- Corner joint of a small quadcopter's frame, carrying one hanging motor. 100 a year.
- Datum: motor axis, at the level of the frame tubes' axes; z up.
- Two 12 mm carbon fibre tubes run off toward -x and -y, their plugged ends 18.5 from the axis. Half clamps, 24 wide and 8 long, press on them from above, centred 24 out, underside at z = 0.5, with M3 threads 9 either side of the tube.
- Two 6 mm carbon fibre rods run toward +x and +y, drooping 5° from the datum, inner ends 20 out. They are bonded in, and each brings up to 74 N vertically, 160 out.
- Motor: top face at z = -8, base 33 across, bearing and shaft end at its centre. Its M3 threads, 4.5 deep, lie in pairs on 19 and 25 mm circles. It is fitted in differing quarter turns. Thrust 12.5 N, torque 0.19 N m.
- A plate lies above at z = 9.
- Drips and spray.

Tubes, rods and motor must keep their angles under landing loads, so this is one piece milled from 6061-T6 plate, 10.5 mm high. It is anodised, because bare aluminium corrodes against wet carbon fibre.

Two arms form the lower clamp halves. Their tops stop at z = -0.5, which leaves a 1 mm gap to close on the tube. Shoulders at 18.5 mm locate the tube ends. The rod sockets are 6.1 mm bores, about 13 mm deep, in bosses 9 mm wide; they are drilled at the 5° droop.

A 34 mm pocket takes out the middle and leaves a 2 mm floor. That floor roofs the motor's upper bearing, and a recess 0.6 mm deep clears the shaft end. Radial slots span both bolt circles, so the motor fits in any quarter turn. M3 × 6 screws enter the base by 4 mm and stop short of the windings.

An open cup would hold water, so two 3 mm side holes drain it almost at floor level. They don't drain the slots: these are 6.4 mm long and a screw's head is 5.7 mm across, so about 1.9 mm of each would stay open down to the motor's face, and water could creep from there to the bearing. Once the screws are tight, and before the plate covers them, the slots are therefore filled with neutral silicone up to the floor's top, with a bead round each head. The heads' sockets are kept clear for the key, and the side holes for the water: a screw on the 25 mm circle can have its head within 1.7 mm of one, so the bead there is wiped thin.

The part in FreeCAD (millimetres):

```python
"""Motor mount. Cup that roofs the motor's bearing and drains sideways, with the lower halves of two tube clamps and two outrigger sockets."""

import math
import FreeCAD as App
import Part
from FreeCAD import Vector

TUBE_D = 12
TUBE_STOP = 18.5
DROOP = 5
M3_CLEAR = 3.4
LEAD_IN = 0.4
SADDLE_W = 24
SADDLE_L = 8
SADDLE_H = 8
SADDLE_BOLTS = 18
CLAMP_GAP = 1
MOUNT_WEB, MOUNT_GUSSET, MOUNT_POCKET, MOUNT_FLOOR, MOUNT_TOP, MOUNT_FILLET = 26, 15, 34, 2, 2.5, 4.5
MOUNT_SADDLE, BOSS_W, BOSS_REACH, ROD_START, ROD_SEAT = 24, 9, 33, 20, 6.1
DRAIN_D, DRAIN_Z, DRAIN_BEARINGS, RECESS_D, RECESS_DEPTH = 3, -4.4, (45, 225), 10, 0.6
MOUNT_ARM = MOUNT_SADDLE + SADDLE_L / 2
MOTOR_HOLES = (19, 25)  # standard pattern of 35 mm outrunners, four M3
SIDES = (1, -1)
ORIGIN = Vector(0, 0, 0)
UP = Vector(0, 0, 1)
RIGHT = Vector(0, -1, 0)


def polar(r, angle):
    return r * math.cos(math.radians(angle)), r * math.sin(math.radians(angle))


def rounds(points, z, d, height):
    """Upright holes from the level z."""
    return [Part.makeCylinder(d / 2, height, Vector(x, y, z)) for x, y in points]


def along(point, way, d, start, end):
    """A hole on the axis that leaves a point in a direction."""
    return Part.makeCylinder(d / 2, end - start, point + way * start, way)


MOUNT_BOLTS = [(side * SADDLE_BOLTS / 2, -MOUNT_SADDLE) for side in SIDES]
MOUNT_BOLTS += [(-MOUNT_SADDLE, side * SADDLE_BOLTS / 2) for side in SIDES]
SLOT_R, SLOT_L = sum(MOTOR_HOLES) / 4, (MOTOR_HOLES[1] - MOTOR_HOLES[0]) / 2
OUTRIGGER_AXIS = Vector(0, *polar(1, -DROOP))
ARMS = (0, -90)
ROD_MOUTH = BOSS_REACH / polar(1, DROOP)[0]


def mount_body():
    """Two sockets toward +x and +y, two clamp arms toward -x and -y, and gussets between them."""
    boss, arm = BOSS_W / 2, SADDLE_W / 2
    half = [(boss, MOUNT_WEB - boss), (boss, BOSS_REACH), (-boss, BOSS_REACH), (-boss, MOUNT_WEB - boss), (arm - MOUNT_WEB, arm), (-MOUNT_ARM, arm), (-MOUNT_ARM, -arm), (-MOUNT_GUSSET, -arm)]
    points = [Vector(x, y, -SADDLE_H) for x, y in half + [(y, x) for x, y in half[::-1]]]
    outline = Part.Face(Part.makePolygon(points + points[:1]))
    body = outline.extrude(Vector(0, 0, SADDLE_H + MOUNT_TOP))

    def corners(shape):
        upright = [e for e in shape.Edges if e.BoundBox.ZLength > SADDLE_H]
        return [(e, math.hypot(e.CenterOfMass.x, e.CenterOfMass.y)) for e in upright]

    body = body.makeFillet(MOUNT_FILLET, [e for e, r in corners(body) if r < MOUNT_WEB])
    return body.makeFillet(2, [e for e, r in corners(body) if r > BOSS_REACH])


def motor_slots():
    """They take the motor turned either way, so that its leads face their controller at every corner. What the screws leave open is filled with silicone."""
    r, z = M3_CLEAR / 2, -SADDLE_H
    inner, outer = SLOT_R - SLOT_L / 2, SLOT_R + SLOT_L / 2
    a, b = Vector(inner, -r, z), Vector(outer, -r, z)
    c, d = Vector(outer, r, z), Vector(inner, r, z)
    outline = Part.Wire([
        Part.LineSegment(a, b).toShape(),
        Part.Arc(b, Vector(outer + r, 0, z), c).toShape(),
        Part.LineSegment(c, d).toShape(),
        Part.Arc(d, Vector(inner - r, 0, z), a).toShape(),
    ])
    slot = Part.Face(outline).extrude(Vector(0, 0, MOUNT_FLOOR))
    return [slot.rotated(ORIGIN, UP, angle) for angle in (45, 135, 225, 315)]


cuts = []
for arm in ARMS:
    tools = [
        Part.makeBox(2 * MOUNT_ARM, MOUNT_ARM, SADDLE_H, Vector(-MOUNT_ARM, -TUBE_STOP - MOUNT_ARM, -CLAMP_GAP / 2)),
        along(ORIGIN, RIGHT, TUBE_D, TUBE_STOP, MOUNT_ARM),
        along(ORIGIN, OUTRIGGER_AXIS, ROD_SEAT, ROD_START, BOSS_REACH + 1),
        Part.makeCone(ROD_SEAT / 2, ROD_SEAT / 2 + 2 * LEAD_IN, 2 * LEAD_IN, OUTRIGGER_AXIS * (ROD_MOUTH - LEAD_IN), OUTRIGGER_AXIS),
    ]
    cuts += [tool.rotated(ORIGIN, UP, arm) for tool in tools]
cuts += rounds([(0, 0)], MOUNT_FLOOR - SADDLE_H, MOUNT_POCKET, 2 * SADDLE_H)
for bearing in DRAIN_BEARINGS:
    cuts.append(along(Vector(0, 0, DRAIN_Z), Vector(*polar(1, bearing), 0), DRAIN_D, 0, MOUNT_WEB))
cuts += rounds([(0, 0)], -SADDLE_H, RECESS_D, RECESS_DEPTH)
cuts += motor_slots()
cuts += rounds(MOUNT_BOLTS, -SADDLE_H, M3_CLEAR, SADDLE_H)

mount = mount_body()
for tool in cuts:
    mount = mount.cut(tool)

result = mount.removeSplitter()
Part.show(result)
```
